Three water hoses link a toy boxer to its hand controller, and the player steers the boxer by pushing on them. Singly they are too floppy, so one clip, part way along, has to join them into a flat band.

What is known:
- The hoses are soft PVC, 4 mm outside and 2.5 inside, and lie side by side.
- They are already filled and connected at both ends when the clip goes on, by hand.
- The clip hangs on the hoses alone and must not slide along them in play.
- Water must still pass freely, at up to 4 bar.
- The PVC's plasticiser stays in contact with it for years.

60,000 a year.

Since no hose end is free, the clip cannot be a closed ring. It is a flat sleeve with a 2.8 mm slit along one side, through which the soft 4 mm hoses are pressed one after another.

Polypropylene suits it: it flexes at the slit and withstands the plasticiser, which can crack ABS.

The opening is 11.1 × 3.7 mm at the middle of its length. It squeezes the outer two hoses by 0.3 mm in height and all three by 0.9 over their widths, enough to grip while leaving the bores open. The middle hose lies under the slit, so it is squeezed only from the sides. Draft from the middle widens the opening to about 3.9 mm high at the ends, so the hoses enter without a sharp pinch.

The sleeve is 14 mm long, which keeps the hoses parallel rather than letting them pivot at a point. Its wall is 1.3 mm, with a small raised block opposite the slit. The mould's two halves meet in the middle of the opening, so it needs no side core.

The part in FreeCAD (millimetres):

```python
"""Tube clip. An open clip; the three tubes are pressed in through its slit."""

import math
import FreeCAD as App
import Part
from FreeCAD import Vector

DRAFT = 0.8
SQUEEZE = 0.6  # this clip takes half of it off a tube's height
TUBE = 4
CLIP_LENGTH = 14
TUBE_PITCH = TUBE - SQUEEZE / 2

SLOPE = math.tan(math.radians(DRAFT))


def rect(x0, y0, x1, y1, radius=0.0):
    def wire(inset, z):
        left, low, right, high = x0 + inset, y0 + inset, x1 - inset, y1 - inset
        if not radius:
            return Part.makePolygon([Vector(left, low, z), Vector(right, low, z), Vector(right, high, z),
                                     Vector(left, high, z), Vector(left, low, z)])
        r = max(radius - inset, 0.15)
        m = r * (1 - math.sqrt(0.5))
        curves = [
            Part.Arc(Vector(left, low + r, z), Vector(left + m, low + m, z), Vector(left + r, low, z)),
            Part.LineSegment(Vector(left + r, low, z), Vector(right - r, low, z)),
            Part.Arc(Vector(right - r, low, z), Vector(right - m, low + m, z), Vector(right, low + r, z)),
            Part.LineSegment(Vector(right, low + r, z), Vector(right, high - r, z)),
            Part.Arc(Vector(right, high - r, z), Vector(right - m, high - m, z), Vector(right - r, high, z)),
            Part.LineSegment(Vector(right - r, high, z), Vector(left + r, high, z)),
            Part.Arc(Vector(left + r, high, z), Vector(left + m, high - m, z), Vector(left, high - r, z)),
            Part.LineSegment(Vector(left, high - r, z), Vector(left, low + r, z)),
        ]
        return Part.Wire([curve.toShape() for curve in curves])
    return wire


def ring(radius):
    def wire(inset, z):
        r = radius - inset
        x = TUBE_PITCH
        curves = [
            Part.Arc(Vector(-x, r, z), Vector(-x - r, 0, z), Vector(-x, -r, z)),
            Part.LineSegment(Vector(-x, -r, z), Vector(x, -r, z)),
            Part.Arc(Vector(x, -r, z), Vector(x + r, 0, z), Vector(x, r, z)),
            Part.LineSegment(Vector(x, r, z), Vector(-x, r, z)),
        ]
        return Part.Wire([curve.toShape() for curve in curves])
    return wire


def lofted(levels, outline):
    """A solid through levels (z, inset) of an outline."""
    return Part.makeLoft([outline(inset, z) for z, inset in levels], True, True)


def pad(outline, half, edge):
    """A drafted extrusion from -half to half, widest at the parting; edge chamfers its free ends."""
    run = half - edge
    return lofted([
        (-half, SLOPE * half + edge),
        (-run, SLOPE * run),
        (0, 0),
        (run, SLOPE * run),
        (half, SLOPE * half + edge),
    ], outline)


def window(outline, half):
    """A cutter right through, narrowest at the waist, where the mould's halves meet."""
    return lofted([(z, -SLOPE * abs(z)) for z in (-half, 0, half)], outline)


part = pad(ring(TUBE_PITCH / 2 + 1.3), CLIP_LENGTH / 2, edge=0.4)
part = part.fuse(pad(rect(-2.5, -4.4, 2.5, -2.6, 0.6), 4, edge=0.6)).removeSplitter()
part = part.cut(window(ring(TUBE_PITCH / 2), CLIP_LENGTH))
part = part.cut(window(rect(-1.4, 0, 1.4, 5), CLIP_LENGTH))

result = part.removeSplitter()
Part.show(result)
```
